Two opposed air-driven fingers lift a wafer cone of up to 200 g at 2 g, wet, and 480 are needed a year, each good for two million picks in contact with food. From the middle of the holder's mouth, the cone's axis is 44 mm away; the cup to hold tapers from 55.2 mm diameter at 57.5 mm down, where the rim begins, to 48.4 mm at 79.5 mm, and ice cream 62 mm wide at 37.5 mm down must stay untouched. The root sits in an 18 x 35 mm opening with 8 mm corners, under a pocket of 23.6 x 40.6 mm that starts 8.5 mm up and closes to 2.5 mm, round a spigot of 14 x 31 mm that ends 5.5 mm up; air comes through it at −70 to +100 kPa, to open and to close.

Food-grade silicone of 80 Shore A is moulded in one piece round a single core. Three hollow ribs at 13.5 mm pitch form a bellows on the back: pressure curls the finger in, vacuum spreads it. Walls are 2 mm, but the belly is crowned to 6 mm there, because it faces the ice cream at only 4 mm and must hardly swell.

The finger hangs 77 mm out of the holder. Its lip, 15 mm high and shaped to the cup's taper, ends 4.5 mm below the rim, which catches a slipping cone. Side wings spread the force on the wafer.

Six tapered cells hollow the tip; the webs between them keep it flat. Their upper edges are rounded to 4 mm, as they stretch most. That strain, the life and the estimated 3.8 N at 80 kPa need testing.

The root's flange stands out 2 mm all round. With its 0.7 mm bead it is 3.2 mm high and seals when squeezed to 2.5 mm.

The part in CadQuery (millimetres):

```python
"""Finger. Its holder is a collar closed by a cap, which lies against the underside of a tray at z = 0.
The holder's mouth is at z = -16.5, and the cone's axis at x = -44."""

import math
import cadquery as cq

EDGE = 0.3  # a rib's root stands so much further in than the rib's rounded edge
LEAD_IN = 0.5
FIT = 0.05  # play at each side of the neck in the holder's opening
MODULE_R = 44  # from a cone's axis to the middle of a finger module; the belly stands 4 mm off the ice cream
TRAY_Z = 143  # from the cones' feet to the underside of the tray
PAD_H = 2.5
CAP_T = 2
COLLAR_H = 12
COLLAR_TOP = -PAD_H - CAP_T
COLLAR_END = COLLAR_TOP - COLLAR_H
PILOT_H = 1
SPIGOT_END = -11
NECK_W, NECK_L, NECK_R = 18, 35, 8
ROOT_FLANGE = 2
ROOT_FLANGE_T = 2.5
BEAD_W, BEAD_H = 1.6, 0.7  # sealing bead over the collar's ledge, drawn free; the cap squeezes it and the flange by 22%
ROOT_TOP = COLLAR_TOP - PILOT_H
BELLY = -NECK_W / 2
FINGER_L, LIP_H = 77, 15
FINGER_END = COLLAR_END - FINGER_L
LIP_TOP = FINGER_END + LIP_H
RIBS, RIB_PITCH, RIB_FIRST = 3, 13.5, -24
RIB_CREST, RIB_HALF, RIB_WIDEST = 13, 18.5, 1
RIB_START, RIB_TUCK = 3, 2  # a rib starts so far behind the belly, and so much narrower at each side
RIB_SHOULDER, RIB_CROWN = (4.5, 1.5), 1  # its outline falls back so far at the shoulder and at half its width
RIB_MID_H, RIB_SIDE_H, RIB_EDGE, RIB_ROOT = 11, 6, 1.5, 1.2
FINGER_WALL, THROAT_R = 2, 2
BELLY_WALL, BELLY_CROWN, BELLY_RAMP = 6, 27, 7  # along the bellows the belly is crowned inside, so that it swells by 1.5 mm only
CELLS, CELL_PITCH, CELL_TOP_W, CELL_END_W, CELL_EDGE = 6, 5.4, 3.9, 3.5, 0.5
WEB_R, WEB_RISE = 4, 3  # each web's upper edge is a hollow round, which runs into the belly's crown and rises so far up the back
FINGER_HALF, BELLY_EDGE, BACK_EDGE = 17.5, 2.5, 2
SPINE_TOP, SPINE_BACK, SPINE_EDGE = -19, 6, 2  # the spine's back is the floor of the grooves
TIP_TOP = RIB_FIRST - (RIBS - 1) * RIB_PITCH
TIP_R = 30  # the tip's back is one arc, which runs on round the wings of the lip
TIP_BACK = [(TIP_TOP, 8.2), (LIP_TOP, 5), (FINGER_END - 1, 1.5)]  # height, x
WING_HALF, WING_END_HALF, WING_SWEEP, WING_CORNER = 24, 15, 60, 2.5
WING_FRONT, WING_ANGLE = -24, 50  # each wing reaches so far round the cup
CUP_LOW, CUP_HIGH = (24.2, 47), (27.6, 69)
EMBOSS = 0.4


def polar(r, angle):
    return r * math.cos(math.radians(angle)), r * math.sin(math.radians(angle))


RIB_HEIGHTS = [RIB_FIRST - k * RIB_PITCH for k in range(RIBS)]


def neck(grow, height):
    """The finger's neck, grown all round, extruded from the top of the root."""
    return (
        cq.Workplane(origin=(0, 0, ROOT_TOP))
        .rect(NECK_W + 2 * grow, NECK_L + 2 * grow)
        .extrude(height)
        .edges("|Z")
        .fillet(NECK_R + grow)
    )


def cup_radius(z):
    return CUP_LOW[0] + (z - CUP_LOW[1]) * (CUP_HIGH[0] - CUP_LOW[0]) / (CUP_HIGH[1] - CUP_LOW[1])


def spine_section(belly, back, half, edge, z=0):
    """A flat belly and a crowned back."""
    side = (belly + back) / 2
    hull = back + (back - side) / 15
    return (
        cq.Workplane(origin=(0, 0, z))
        .moveTo(side, half)
        .lineTo(belly + edge, half)
        .tangentArcPoint((belly, half - edge), relative=False)
        .lineTo(belly, edge - half)
        .tangentArcPoint((belly + edge, -half), relative=False)
        .lineTo(side, -half)
        .bezier([(hull, -half), (hull, -0.6 * half), (hull, 0.6 * half), (hull, half), (side, half)], includeCurrent=True)
        .close()
    )


def rib_plan(inset):
    start, crest, half = BELLY + RIB_START + inset, RIB_CREST - inset, RIB_HALF - inset
    flank = [(start, half - RIB_TUCK), (RIB_WIDEST, half), (crest - RIB_SHOULDER[0], half - RIB_SHOULDER[1]), (crest - RIB_CROWN, half / 2)]
    return cq.Workplane().spline([(x, -y) for x, y in flank] + [(crest, 0)] + flank[::-1]).close()


def rib(spine, wall, blend):
    """One fold of the bellows, a D in plan and a lens from behind, blended into the spine; with a wall, the chamber in it."""
    half, mid, side = RIB_HALF + 1 - wall, RIB_MID_H / 2 - wall, RIB_SIDE_H / 2 - 0.7 * wall
    lens = (
        cq.Workplane("YZ")
        .moveTo(half, -side)
        .lineTo(half, side)
        .threePointArc((0, mid), (-half, side))
        .lineTo(-half, -side)
        .threePointArc((0, -mid), (half, -side))
        .close()
        .extrude(2 * RIB_CREST, both=True)
    )
    root = (
        spine_section(*spine)
        .extrude(RIB_MID_H, both=True)
        .union(lens)
        .edges()
        .filter(lambda e: abs(e.Center().x) < RIB_CREST and side + 0.1 < abs(e.Center().z) < mid + 0.1)
        .fillet(blend)
        .intersect(rib_plan(wall + RIB_EDGE + EDGE).extrude(RIB_PITCH / 2, both=True))
    )
    fold = rib_plan(wall).extrude(RIB_MID_H, both=True).intersect(lens)
    return fold.edges().sort(lambda e: e.Length())[-2:].fillet(RIB_EDGE).union(root)


def ribs(spine, wall, blend):
    fold = rib(spine, wall, blend).val()
    return cq.Workplane().pushPoints([(0, 0, z) for z in RIB_HEIGHTS]).eachpoint(lambda loc: fold.moved(loc))


def tip_back(wall):
    """The leaning round that forms the tip's back, or its inside."""
    r = TIP_R - wall
    sections = [
        cq.Workplane(origin=(back - TIP_R, 0, z)).moveTo(0, -r).threePointArc((r, 0), (0, r)).close().val()
        for z, back in TIP_BACK
    ]
    return cq.Workplane(obj=cq.Solid.makeLoft(sections))


def finger_tip():
    """The long smooth tip, which ends in a crescent lip under the cone's rim."""
    side = BELLY + BELLY_EDGE
    relief = (
        cq.Workplane(origin=(0, 0, LIP_TOP))
        .moveTo(side, -MODULE_R)
        .lineTo(side, -FINGER_HALF)
        .radiusArc((BELLY, BELLY_EDGE - FINGER_HALF), BELLY_EDGE)
        .lineTo(BELLY, FINGER_HALF - BELLY_EDGE)
        .radiusArc((side, FINGER_HALF), BELLY_EDGE)
        .lineTo(side, MODULE_R)
        .lineTo(side - MODULE_R, MODULE_R)
        .lineTo(side - MODULE_R, -MODULE_R)
        .close()
        .extrude(MODULE_R)
        .faces("<Z")
        .edges()
        .filter(lambda e: math.hypot(e.Center().x - BELLY, e.Center().y) < FINGER_HALF)
        .fillet(WING_CORNER)
    )
    outline = (
        cq.Workplane("YZ", origin=(-MODULE_R, 0, 0))
        .moveTo(-FINGER_HALF, TIP_TOP - 1)
        .lineTo(FINGER_HALF, TIP_TOP - 1)
        .lineTo(FINGER_HALF, LIP_TOP)
        .lineTo(WING_HALF, LIP_TOP)
        .radiusArc((WING_END_HALF, FINGER_END), WING_SWEEP)
        .lineTo(-WING_END_HALF, FINGER_END)
        .radiusArc((-WING_HALF, LIP_TOP), WING_SWEEP)
        .lineTo(-FINGER_HALF, LIP_TOP)
        .close()
        .extrude(2 * MODULE_R)
        .edges("|X")
        .filter(lambda e: e.Center().z < LIP_TOP + 1)
        .fillet(WING_CORNER)
    )
    front = (WING_FRONT + MODULE_R) * math.tan(math.radians(WING_ANGLE))
    x, y = polar(2 * MODULE_R, WING_ANGLE)
    plan = (
        cq.Workplane()
        .polyline([(WING_FRONT, -front), (x - MODULE_R, -y), (x - MODULE_R, y), (WING_FRONT, front)])
        .close()
        .extrude(2 * FINGER_END)
        .edges("|Z")
        .edges("<X")
        .fillet(2 * WING_CORNER)
    )
    radii = [cup_radius(TRAY_Z + z) + EMBOSS / 4 for z in (FINGER_END, LIP_TOP + 1)]
    cup = (
        cq.Workplane(obj=cq.Solid.makeCone(*radii, LIP_TOP + 1 - FINGER_END))
        .rotate((0, 0, 0), (0, 0, 1), 180)
        .translate((-MODULE_R, 0, FINGER_END))
    )
    return (
        tip_back(0)
        .intersect(outline)
        .faces("%BSPLINE")
        .faces(">X")
        .edges()
        .filter(lambda e: e.Center().z < TIP_TOP - 2)
        .fillet(BACK_EDGE)
        .cut(relief)
        .intersect(plan)
        .cut(cup)
    )


def finger_skin():
    spine = (BELLY, SPINE_BACK, FINGER_HALF, BELLY_EDGE)
    bead = neck((ROOT_FLANGE + BEAD_W) / 2, BEAD_H).cut(neck((ROOT_FLANGE - BEAD_W) / 2, BEAD_H))
    return (
        spine_section(*spine, z=SPINE_TOP)
        .extrude(TIP_TOP - 1 - SPINE_TOP)
        .faces(">Z")
        .edges()
        .fillet(SPINE_EDGE)
        .union(finger_tip())
        .union(ribs(spine, 0, RIB_ROOT))
        .union(neck(-FIT, RIB_FIRST - ROOT_TOP))
        .union(neck(ROOT_FLANGE, -ROOT_FLANGE_T))
        .union(bead)
        .faces(">Z")
        .edges()
        .fillet(LEAD_IN)
    )


def tip_cells():
    """The prongs of the core"""
    end = FINGER_END + FINGER_WALL
    comb = cq.Workplane("YZ", origin=(BELLY + FINGER_WALL, 0, 0))
    for y in (CELL_PITCH * (k - (CELLS - 1) / 2) for k in range(CELLS)):
        comb = comb.polyline(
            [(y - CELL_TOP_W / 2, TIP_TOP), (y - CELL_END_W / 2, end), (y + CELL_END_W / 2, end), (y + CELL_TOP_W / 2, TIP_TOP)]
        ).close()
    return (
        comb.extrude(TIP_R)
        .edges("|X")
        .edges("<Z")
        .fillet(RIB_EDGE)
        .intersect(tip_back(FINGER_WALL))
        .edges("not |X")
        .filter(lambda e: e.Center().z < TIP_TOP - 1)
        .fillet(CELL_EDGE)
    )


def finger_room():
    """The air space: root opening, a chamber in each rib, the throat that links them, and the cells of the tip"""
    floor, pad, webs = BELLY + FINGER_WALL, BELLY + BELLY_WALL, TIP_TOP - RIB_PITCH / 2
    throat = (floor, SPINE_BACK - FINGER_WALL, FINGER_HALF - FINGER_WALL, THROAT_R)
    belly = (
        cq.Workplane("XZ")
        .polyline([(floor, SPIGOT_END), (floor, webs), (pad + 1, webs + BELLY_RAMP), (pad + 1, SPIGOT_END - BELLY_RAMP)])
        .close()
        .extrude(FINGER_HALF, both=True)
        .intersect(cq.Workplane(origin=(pad - BELLY_CROWN, 0, 0)).circle(BELLY_CROWN).extrude(FINGER_END))
    )
    web_x = pad + WEB_R
    crown = (
        cq.Workplane("XZ")
        .moveTo(pad, 0)
        .lineTo(pad, webs + WEB_R)
        .threePointArc((web_x, webs), (web_x + math.sqrt(WEB_R**2 - (WEB_R - WEB_RISE) ** 2), webs + WEB_RISE))
        .lineTo(web_x + NECK_W, webs + WEB_RISE)
        .lineTo(web_x + NECK_W, 0)
        .close()
        .revolve(360, (pad - BELLY_CROWN, 0), (pad - BELLY_CROWN, 1))
    )
    return (
        spine_section(*throat, z=webs)
        .extrude(RIB_FIRST - webs)
        .union(ribs(throat, FINGER_WALL, THROAT_R))
        .intersect(crown)
        .union(neck(-FINGER_WALL, RIB_FIRST - ROOT_TOP))
        .union(tip_cells())
        .cut(belly)
    )


result = finger_skin().cut(finger_room())
```
